This part closes the underside of a four-port module cage and must hold each module against a 90 N pull until a technician releases it. Measure from the middle of the mouth at the board's surface, y rearwards and z up. Modules rest at z = 0.5 and can lift 0.45; each has a wedge-shaped latch post under it, 2.65 wide at its front face at y = 2.2, 2.6 long and 0.65 high, at x = ±7.125 and ±21.375. Walls 0.25 thick stand on the floor at x = 0, ±14.25 and ±28.5, with feet 1.8 wide going down to the board at y = 12.5, 20.5 and 28.5. From y = 7.7 to 35.3 the two outer walls are cut away up to z = 1.1 between their feet, which leaves room for bends along the floor's sides. Connectors start at y = 38.4, and shielding contacts cover the outside of the side walls up to y = 6.5. The board is cut away 7 wide under each latch post, back to y = 13. We need 30,000 a year, for indoor server air up to 55 °C.

A latch that works for years needs spring strip: phosphor bronze 0.3 thick in spring temper, nickel plated before it is stamped in a progressive die.

Each port gets a tongue 5.2 wide, rooted at y = 13.5. It is set up 0.55 at the catch, more than the module's 0.45 of lift, so it always bears on the module. Passing the post bends it 1.2 over 11.3 mm: 3 x 0.3 x 1.2 / (2 x 11.3²) = 0.42% strain, under the 0.5% from which the strip returns. Round holes of 1.4 ease the corners at the root. A 40° lip leads the post in.

The window follows the wedge, with 0.3 corner radii. It leaves 2.0 mm of metal beside it, so 90 N gives 150 MPa on average; the corners may yield slightly and need a test.

Skirts start at y = 8, behind the contacts. They rise outside the cage's sides for welding and flare at the top to slip on.

CAD program (CadQuery, mm):

```python
"""Cage floor."""

from math import radians, tan
import cadquery as cq

PORTS = 4
PORT_W = 14
CAGE_T = 0.25
FLOOR_TOP = 0.5
FLOOR_T = 0.3
FLOOR_R = 0.6
PORT_PITCH = PORT_W + CAGE_T
CAGE_W = PORTS * PORT_PITCH + CAGE_T
FLOOR_Z = FLOOR_TOP - FLOOR_T
PORT_X = [(i - (PORTS - 1) / 2) * PORT_PITCH for i in range(PORTS)]
WALL_X = [(i - PORTS / 2) * PORT_PITCH for i in range(PORTS + 1)]
SLIT = 0.3
TAB_PLAY = 0.1
END_PLAY = 0.2
TAIL_Y = [12.5 + 8 * i for i in range(5)]
SHOULDER_W = 1.8
FLOOR_L = 35
SKIRT_Y = 8
SKIRT_TOP = 6
SKIRT_FLARE = (0.3, 1)
LATCH_W, LIP_Y, LIP_ANGLE = 5.2, (0.15, 1.25), 40
LATCH_NOTCH = LATCH_W + 2 * SLIT
LATCH_SET, LATCH_KNEE, LATCH_ROOT, ROOT_HOLE, CATCH_Y, CATCH_W, CATCH_L = 0.55, 10, 13.5, 1.4, 2.2, 3.5, 4


def bent(workplane, points, t, r):
    """The section of a strip t thick whose middle runs through the points, with inside radius r."""
    points = [cq.Vector(*p) for p in points]
    ways = [(b - a).normalized() for a, b in zip(points, points[1:])]

    # Ends of the straight runs along the middle, each with its direction
    stations = [(points[0], ways[0])]
    for p, d0, d1 in zip(points[1:-1], ways, ways[1:]):
        setback = (r + t / 2) * tan(d0.getAngle(d1) / 2)
        stations += [(p - d0 * setback, d0), (p + d1 * setback, d1)]
    stations.append((points[-1], ways[-1]))

    left = [(p.x - d.y * t / 2, p.y + d.x * t / 2) for p, d in stations]
    right = [(p.x + d.y * t / 2, p.y - d.x * t / 2) for p, d in stations]
    section = workplane.moveTo(*right[0])
    for edge in (left, right[::-1]):
        section = section.lineTo(*edge[0]).lineTo(*edge[1])
        for arc_end, line_end in zip(edge[2::2], edge[3::2]):
            section = section.tangentArcPoint(arc_end, relative=False).lineTo(*line_end)
    return section.close()


t, r = FLOOR_T, FLOOR_R
skirt, middle, bend_top = (CAGE_W + TAB_PLAY + t) / 2, FLOOR_Z + t / 2, FLOOR_TOP + r + SLIT
side = [(skirt, middle), (skirt, SKIRT_TOP - SKIRT_FLARE[1]), (skirt + SKIRT_FLARE[0], SKIRT_TOP)]
crest = middle + LATCH_SET * (LATCH_KNEE - LIP_Y[1]) / (LATCH_KNEE - CATCH_Y)
drop = (LIP_Y[1] - LIP_Y[0]) * tan(radians(LIP_ANGLE))

floor = bent(
    cq.Workplane("XZ", origin=(0, SKIRT_Y, 0)), [(-x, z) for x, z in side[::-1]] + side, t, r
).extrude(SKIRT_Y - FLOOR_L)
for width, length in ((CAGE_W, SKIRT_Y - 2 * SLIT), (CAGE_W - 2 * (r + SLIT), SKIRT_Y)):
    floor = floor.union(
        cq.Workplane(origin=(0, 0, FLOOR_Z)).box(width, length, t, centered=(True, False, False))
    )

tail_y = [y for y in TAIL_Y if y < FLOOR_L]
wall_slots = (
    cq.Workplane()
    .pushPoints([(x, y) for y in tail_y for x in WALL_X[1:-1]])
    .rect(CAGE_T + 2 * TAB_PLAY, SHOULDER_W + END_PLAY)
    .extrude(bend_top)
)
side_slots = (
    cq.Workplane()
    .pushPoints([(x, y) for y in tail_y for x in (-CAGE_W / 2, CAGE_W / 2)])
    .rect(2 * (r + SLIT), SHOULDER_W + 2 * SLIT)
    .extrude(bend_top)
)
notches = (
    cq.Workplane()
    .pushPoints([(x, LATCH_ROOT / 2) for x in PORT_X])
    .rect(LATCH_NOTCH, LATCH_ROOT)
    .extrude(bend_top)
)
root_holes = (
    cq.Workplane()
    .pushPoints([(x + s * (LATCH_W + ROOT_HOLE) / 2, LATCH_ROOT) for x in PORT_X for s in (-1, 1)])
    .circle(ROOT_HOLE / 2)
    .extrude(bend_top)
)
floor = floor.cut(wall_slots).cut(side_slots).cut(notches).cut(root_holes)

# Latch tongues: a lead-in lip, and a window that catches the module's post
window = (
    cq.Sketch()
    .polygon([(-CATCH_W / 2, CATCH_Y), (CATCH_W / 2, CATCH_Y), (0, CATCH_Y + CATCH_L), (-CATCH_W / 2, CATCH_Y)])
    .vertices()
    .fillet(t)
)
tongue = (
    bent(
        cq.Workplane("YZ"),
        [(LIP_Y[0], crest - drop), (LIP_Y[1], crest), (LATCH_KNEE, middle), (LATCH_ROOT, middle)],
        t,
        r,
    )
    .extrude(LATCH_W / 2, both=True)
    .cut(cq.Workplane().placeSketch(window).extrude(crest + t))
)
for x in PORT_X:
    floor = floor.union(tongue.translate((x, 0, 0)))

result = floor
```
